Please draw the upright wall of a shallow box that crowns a robot's base. The box's floor and top are aluminium plates, 473 long and 382 wide with corner radii of 40, and their inner faces are 68 apart. The floor also has a ledge that stands out 6 along each side. The wall joins them permanently, flush with the top's edge, and has to be smooth enough to wipe.

Measure from the front face and from the floor plate's upper side. On the right-hand side, 72 back, come two USB panel sockets at 38 and 53 high, each with a 12.5 x 5.1 mouth and two M3 screws 30 apart, level. Below them, at 21, is a power socket with an 8 mm threaded neck. In the middle of the rear sits a distance sensor with a 22 mm thread, 34 high.

A tray with 10 kg stands on the top plate, and the corners may hit door frames. Yearly need: 200.

The wall has one height all round, so it can be a strip. It is laser cut from 2 mm 5052-H32 with all its openings, rolled at four corners to an outer radius of 40, and closed with one butt weld. This alloy bends and welds well, and it matches the plates that it is welded to.

The strip is 68 high and about 1.64 m long. Its ends meet in the rear face, 80 right of the middle. There the metal is flat, and the weld stays clear of the sensor's hole and the corner.

Each USB socket gets an opening of 17 x 9 with 1 mm corners, larger than its mouth, and two 3.4 holes for M3. The power socket has an 8.3 hole and the sensor one of 22.3. The nearest screw hole lies 17 behind the start of the flat side, so rolling the corner doesn't pull it out of shape.

The plugs' grips set the size of the USB openings. The sockets sit behind the wall, and a plug's grip may be as large as 16 x 8, so an opening of 15 x 7.5 would stop such a plug at the wall's outside, 2 short of its seat. At 17 x 9 the grip passes with 0.5 to spare on each side; that still leaves 4.8 of metal beside each screw hole and 6 between the openings.

The model, in FreeCAD:

```python
"""Collar band. The front face is at x = -230, the right side is +y, and z = 0 is the floor plate's upper side."""

import FreeCAD as App
import Part
from FreeCAD import Vector

CLEAR = {3: 3.4, 4: 4.5, 5: 5.5, 6: 6.6, 8: 9}
PANEL_HOLE = 22.3  # IEC 60947-5-1 panel hole
SHEET = 2
FRONT = -230
SHELL_TOP = 381
COLLAR_REAR, COLLAR_CORNER, COLLAR_TOP = 243, 40, 453
PORT_X, USB_Z, USB_PITCH, JACK_Z = -158, (421, 436), 30, 404
TRAY_HALF = 191
POST_Y = 80
SONAR_Z = 417

X, Y, Z = Vector(1, 0, 0), Vector(0, 1, 0), Vector(0, 0, 1)


def rounded(box, axis, radius):
    """A box with its four edges along the axis rounded."""
    edges = [e for e in box.Edges if abs(e.Curve.Direction.dot(axis)) > 0.9]
    return box.makeFillet(radius, edges)


def oblong(x0, x1, half, radius, height):
    return rounded(Part.makeBox(x1 - x0, 2 * half, height, Vector(x0, -half, 0)), Z, radius)


def hoop(x0, x1, radius, height):
    """A strip rolled round a tray's width; its butt weld lies in the rear face, right of the middle."""
    outer = oblong(x0, x1, TRAY_HALF, radius, height)
    inner = oblong(x0 + SHEET, x1 - SHEET, TRAY_HALF - SHEET, radius - SHEET, height)
    # the weld fills this gap
    gap = Part.makeBox(4 * SHEET, 0.2, height, Vector(x1 - 2 * SHEET, POST_Y - 0.1, 0))
    return outer.cut(inner).cut(gap)


foot = SHELL_TOP + SHEET
band = hoop(FRONT, COLLAR_REAR, COLLAR_CORNER, COLLAR_TOP - SHEET - foot)

# service ports: two USB type A sockets and a DC jack
cuts = []
for z in USB_Z:
    # lets a plug's grip of 16 x 8 through
    socket = Part.makeBox(17, 300, 9, Vector(PORT_X - 17 / 2, 0, z - foot - 9 / 2))
    cuts.append(rounded(socket, Y, 1))
    for x in (PORT_X - USB_PITCH / 2, PORT_X + USB_PITCH / 2):
        cuts.append(Part.makeCylinder(CLEAR[3] / 2, 300, Vector(x, 0, z - foot), Y))
cuts.append(Part.makeCylinder(8.3 / 2, 300, Vector(PORT_X, 0, JACK_Z - foot), Y))
cuts.append(Part.makeCylinder(PANEL_HOLE / 2, 300, Vector(0, 0, SONAR_Z - foot), X))

for tool in cuts:
    band = band.cut(tool)

result = band
Part.show(result)
```
